At each hip and ankle of a small walking robot, two servos turn about crossing axes. This part ties the roll servo to the pitch servo. Datum: the crossing point, X forward along the roll axis, Y along the pitch axis, Z toward both servos' tails.

- Pitch servo: lug faces at y = ±14.5, with M2.5 nuts at x = -15, z = 12.5 and 29.5. Its body begins at x = -12.
- Roll servo's adapter: front face at x = -25. M2.5 threads are reached at y = ±8.5, z = 35.8 and at y = 0, z = 43.5. It has 3 mm holes at y = ±9.5, z = 43.5.
- The roll servo's body stands forward of that face up to z = 32.8.
- A swinging yoke leg has its front face at x = -18.5 and reaches up to z = 12.
- Torque about X: 3.1 N m at stall, in both directions, without slip.
- Eight a year.

The lug faces and the adapter stand at right angles, so a folded channel joins them: 2 mm 5052-H32, laser-cut, black anodised. It is 29.3 wide inside for lugs 29 apart, and the screws draw it shut.

On the web I don't trust three screws in clearance holes to hold a reversing torque by friction. Two 3 mm pins take it there. At 19 mm apart they see 3.1 / 0.019 = 163 N each, or 27 MPa of bearing pressure in the sheet. Their holes are drilled to size, and three M2.5 screws only clamp.

The web starts at z = 33, just above the roll servo's body. Each flange has two lug screws, whose clamping holds 3.1 / 0.029 = 107 N by friction. It stops at x = -12.2, 0.2 short of the pitch servo's body. Its lower rear edge lies at x = -18, which leaves the yoke leg 0.5 mm.

The model, in OpenSCAD:

```openscad
// Coupling plate. A channel: its two flanges take the pitch servo, its web lies on the roll plate. The pins carry the roll torque, 163 N each at stall; the screws only clamp.

$fn = 96;
eps = 0.01;

SHEET = 2;
RADIUS = 2;  // inside a fold
CLEAR = 2.7;  // clearance hole for M2.5, ISO 273: the captive nuts in the lugs of both cases are M2.5
FORK_PLAY = 0.3;  // a folded fork is this much wider than what it takes, and its screws draw it shut

// Dynamixel MX-28 case and HN07 horn
MX28_BODY_TAIL = 32.8;
MX28_BODY_HALF = 12;
MX28_LUG = 14.5;
MX28_SIDE_X = 15;
MX28_SIDE_Y = [-12.5, -29.5];
MX28_END_X = 8.5;
MX28_END_Y = -35.8;
MX28_HORN_FACE = 21;

CASE_PLAY = 0.2;  // a plate keeps this far from the raised middle of a case
YOKE_REAR = -20.5;
ROLL_SERVO_X = YOKE_REAR - MX28_HORN_FACE;
ROLL_PLATE_X = ROLL_SERVO_X + MX28_LUG;
COUPLING_X = ROLL_PLATE_X + SHEET;
COUPLING_TOP = 48;
COUPLING_LOW = 9;
COUPLING_REAR = -18;
COUPLING_CORNER = 3;
COUPLING_PIN_SPAN = 19;  // two spring pins ISO 13337 through roll plate and coupling plate, with a screw between them
COUPLING_PIN_Z = 43.5;
SLEEVE_D = 3;

FOLD = RADIUS + SHEET;  // what a fold takes of the outside size
COUPLING_WEB_LOW = MX28_BODY_TAIL + CASE_PLAY;

gap = 2 * MX28_LUG + FORK_PLAY;
flat = gap / 2 - RADIUS;
root = COUPLING_X + FOLD;
front = -MX28_BODY_HALF - CASE_PLAY;


// One face of the folded sheet, seen from above: r is its radius in the folds, end its open side.
module fold_outline(r, end) {
    hull() {
        for (s = [-1, 1])
            translate([root, s * flat]) circle(r);
        translate([root, -(flat + r)]) square([end - root, 2 * (flat + r)]);
    }
}


module channel() {
    translate([0, 0, COUPLING_LOW - eps])
        linear_extrude(COUPLING_TOP - COUPLING_LOW + 2 * eps)
            difference() {
                fold_outline(FOLD, front + eps);
                fold_outline(RADIUS, front + 2 * eps);
            }
}


// Seen from the side, x and z: the web's height behind the folds, the flanges in front of them.
module side_profile() {
    difference() {
        polygon([
            [COUPLING_X - eps, COUPLING_TOP],
            [COUPLING_X - eps, COUPLING_WEB_LOW],
            [root, COUPLING_WEB_LOW],
            [COUPLING_REAR, COUPLING_WEB_LOW - COUPLING_CORNER],
            [COUPLING_REAR, COUPLING_LOW],
            [front, COUPLING_LOW],
            [front, COUPLING_TOP - COUPLING_CORNER],
            [front - COUPLING_CORNER, COUPLING_TOP]
        ]);
        for (y = MX28_SIDE_Y)
            translate([-MX28_SIDE_X, -y]) circle(d = CLEAR);
    }
}


// Holes in the web, y and z.
module web_holes() {
    for (s = [-1, 1]) {
        translate([s * MX28_END_X, -MX28_END_Y]) circle(d = CLEAR);
        translate([s * COUPLING_PIN_SPAN / 2, COUPLING_PIN_Z]) circle(d = SLEEVE_D);
    }
    translate([0, COUPLING_PIN_Z]) circle(d = CLEAR);
}


difference() {
    intersection() {
        channel();
        rotate([90, 0, 0])
            linear_extrude(gap + 2 * SHEET + 2, center = true) side_profile();
    }
    translate([COUPLING_X - eps, 0, 0])
        rotate([90, 0, 90])
            linear_extrude(SHEET + 2 * eps) web_holes();
}
```
